- Screws a hoist's brake shut by turning its nut clockwise on the shaft, so that even a light load is held.
- Datum: the nut's front face. The nut has a leg hole of 2.4 mm, 6.5 mm deep, 26.25 mm from the axis at 180°.
- A handwheel on the nut forms a cup of 60 mm bore with a 3 mm floor, open over the leg hole.
- A holder fixed to the shaft closes the cup 14 mm above the datum. Its leg hole, 3.2 mm at the mouth and narrowing to 2.2 mm, lies at 0°, also 26.25 mm out and 6.5 mm deep.
- A cam on the shaft fills the middle, up to 48.5 mm across.
- Opening turns the nut 30° anticlockwise and 1.3 mm toward the holder. Worn discs let it close 50° further.
- A ball detent keeps the brake open against an estimated 700 N mm; the spring must stay below that.
- -30 to +45 °C.
- 6,000 a year.

The spring has to push through 80° of nut travel, from fully worn to open, without fading at one end or beating the detent at the other. That calls for a soft torsion spring, wound well up when fitted.

It is 1.8 mm spring steel wire, 3.46 turns of 52 mm mean diameter when fitted, which is how the program draws it. Its rate is 206,000 × 1.8⁴/(64 × 52 × 3.46) = 188 N mm per radian. Wound 110°, it gives 360 N mm with new discs, 200 with worn ones and 460 with the brake open, under the detent's 700. The highest stress is about 800 MPa.

It is coiled left-hand, so opening the brake tightens it. It is then 49.0 mm inside and clears the cam. Unwound, as it must be coiled, it has 3.15 turns of 57 mm mean diameter; it is 58.9 mm outside and still goes into the cup.

The coils stand 9.4 mm high, in the 9.7 mm left when the nut has moved out. Both ends are bent parallel to the shaft and simply stand in their holes.

The part in FreeCAD (millimetres):

```python
"""Freewheel spring, drawn as fitted with new discs: wound up 110 degrees from the shape to which it is coiled."""

import math
import FreeCAD as App
import Part
from FreeCAD import Vector

FREE_WIRE = 1.8
FREE_COIL_R = 26
FREE_COIL = 1244
FREE_PITCH = 2.2
FREE_BEND = 3.6
LEG_R = math.hypot(FREE_COIL_R, FREE_BEND)


def tangent_arc(start, end, tangent):
    """Edge of the arc that leaves start along the unit tangent and ends at end."""
    chord = end - start
    way = chord / chord.Length
    along = tangent.dot(way)
    rise = (tangent - way * along) * (chord.Length / 2 / (1 + along))
    return Part.Arc(start, start + chord / 2 + rise, end).toShape()


def bent_wire(d, start, heading, toward, moves):
    """Wire that is fed, turned about itself, and bent (angle, radius) or coiled (angle, radius, pitch)."""
    at, way = Vector(start), Vector(heading)
    edges = []
    for word, amount, *bend in moves:
        if word == "FEED":
            end = at + way * amount
            edges.append(Part.LineSegment(at, end).toShape())
            at = end
        elif word == "TURN":
            toward = App.Rotation(way, amount).multVec(toward)
        else:
            normal, steps = way.cross(toward).normalize(), amount // 60 + 1
            turn, climb = amount / steps, normal * (sum(bend[1:]) / (2 * math.pi * bend[0]))
            rotation = App.Rotation(normal, turn)
            for k in range(steps):  # two tangent arcs a step
                inward, onward = rotation.multVec(toward), rotation.multVec(way)
                chord = (toward - inward + climb * math.radians(turn)) * bend[0]
                first = (way + climb if k > 0 else Vector(way)).normalize()
                last = (onward + climb if k < steps - 1 else Vector(onward)).normalize()
                along = (first + last).dot(chord) / chord.Length
                lead = chord.Length / (along + math.hypot(along, (first - last).Length))
                middle, end = at + (chord + (first - last) * lead) / 2, at + chord
                edges.append(tangent_arc(at, middle, first))
                # the second arc is worked out from its far end, then drawn onward
                back = tangent_arc(end, middle, last * -1)
                crown = back.valueAt((back.FirstParameter + back.LastParameter) / 2)
                edges.append(Part.Arc(middle, crown, end).toShape())
                at, way, toward = end, onward, inward
    profile = Part.Wire([Part.makeCircle(d / 2, start, heading)])
    return Part.Wire(edges).makePipeShell([profile], True, False)


FREE_SPRING = [("FEED", 5), ("BEND", 90, FREE_BEND), ("TURN", -90), ("BEND", FREE_COIL, FREE_COIL_R, -FREE_PITCH), ("TURN", -90), ("BEND", 90, FREE_BEND), ("FEED", 3.6)]
FREE_SPRING_START = Vector(-LEG_R, 0, -4.4), Vector(0, 0, 1), Vector(FREE_BEND / LEG_R, FREE_COIL_R / LEG_R, 0)

result = bent_wire(FREE_WIRE, *FREE_SPRING_START, FREE_SPRING)
Part.show(result)
```
